- Keeps dust out of two optical ports from the factory until first use; then pulled out by hand.
- Datum: the module's front face, midway between the port axes; depth runs inward.
- Ports: 4.69 mm square, 6.25 apart, 14.5 deep. Above each is a keyway 3.5 wide, reaching 3.25 above the axis.
- In each port a 2.9 barrel with a polished fibre end inside starts at depth 10.9, on the axis. Nothing may touch the fibre's face.
- A wire release handle stands 0.15 behind the front face, its legs 12.4 apart inside. It swings forward to unlatch the module, and the plug should prevent that in transit.
- Grip by two fingers; it should hold against shaking yet pull out with about 10 N.
- 200,000 a year, one per module.

Soft TPE, injection moulded in one piece, can grip a metal port without scratching it.

Two prongs, 4.59 square at the root, are clear in the ports. Only four ribs touch, one on each side of each prong. They are 0.15 a side oversize at the root and taper to about 0.03 over 7.0, so the pull depends on the ribs alone. I expect 5 to 10 N, to be tested.

The prongs are 13.0 long and pass 2.1 over the barrels. A 3.1 bore, 9.0 deep, caps each barrel with clearance and keeps its floor well away from the fibre. The bores also keep the prongs' walls thin for moulding. A key on top of each prong, 3.3 wide, fills most of the keyway.

The head is 13.0 wide, 7.0 high and 4.2 long: enough for two fingers, and wider than the 12.4 between the handle's legs, so the handle cannot swing without pushing the plug out.

CAD program (CadQuery, mm):

```python
"""Dust plug."""

import cadquery as cq

PORT, PORT_PITCH, AXIS_Z = 4.69, 6.25, 4.2
PORT_YS = (PORT_PITCH / 2, -PORT_PITCH / 2)  # transmit, receive
KEY_W = 3.5
RAIL_Z = 7.15
DRAFT = 1
EDGE_R = 0.2
FIT = 0.1
PLUG_L, PLUG_W, PLUG_H, PLUG_DROP = 4.2, 13.0, 7.0, 0.3
PLUG_REACH = 13.0
PLUG_BORE = 3.1
PLUG_BORE_L = 9.0
PLUG_RIB_R, PLUG_RIB_L, PLUG_SQUEEZE = 0.6, 7.0, 0.15


def both(y):
    return y, -y


plug = (
    cq.Workplane("YZ", origin=(0, 0, -PLUG_DROP))
    .placeSketch(cq.Sketch().rect(PLUG_W, PLUG_H).vertices().fillet(EDGE_R))
    .extrude(-PLUG_L, taper=DRAFT)
)

# prongs
prongs = (
    cq.Workplane("YZ")
    .pushPoints([(y, 0) for y in PORT_YS])
    .rect(PORT - FIT, PORT - FIT)
    .extrude(PLUG_REACH, taper=DRAFT / 2)
)
keys = (
    cq.Workplane("YZ")
    .pushPoints([(y, (RAIL_Z - AXIS_Z) / 2) for y in PORT_YS])
    .rect(KEY_W - 2 * FIT, RAIL_Z - AXIS_Z)
    .extrude(PLUG_REACH, taper=DRAFT / 2)
)

# ribs, which alone are squeezed by the ports
ribs = (
    cq.Workplane("YZ")
    .pushPoints([(y + side, 0) for y in PORT_YS for side in both(PORT / 2 + PLUG_SQUEEZE - PLUG_RIB_R)])
    .circle(PLUG_RIB_R)
    .extrude(PLUG_RIB_L, taper=DRAFT)
)

# bores that cap the barrels
bores = (
    cq.Workplane("YZ", origin=(PLUG_REACH, 0, 0))
    .pushPoints([(y, 0) for y in PORT_YS])
    .circle(PLUG_BORE / 2)
    .extrude(-PLUG_BORE_L, taper=DRAFT)
)

result = plug.union(prongs.union(keys)).union(ribs).cut(bores)
```
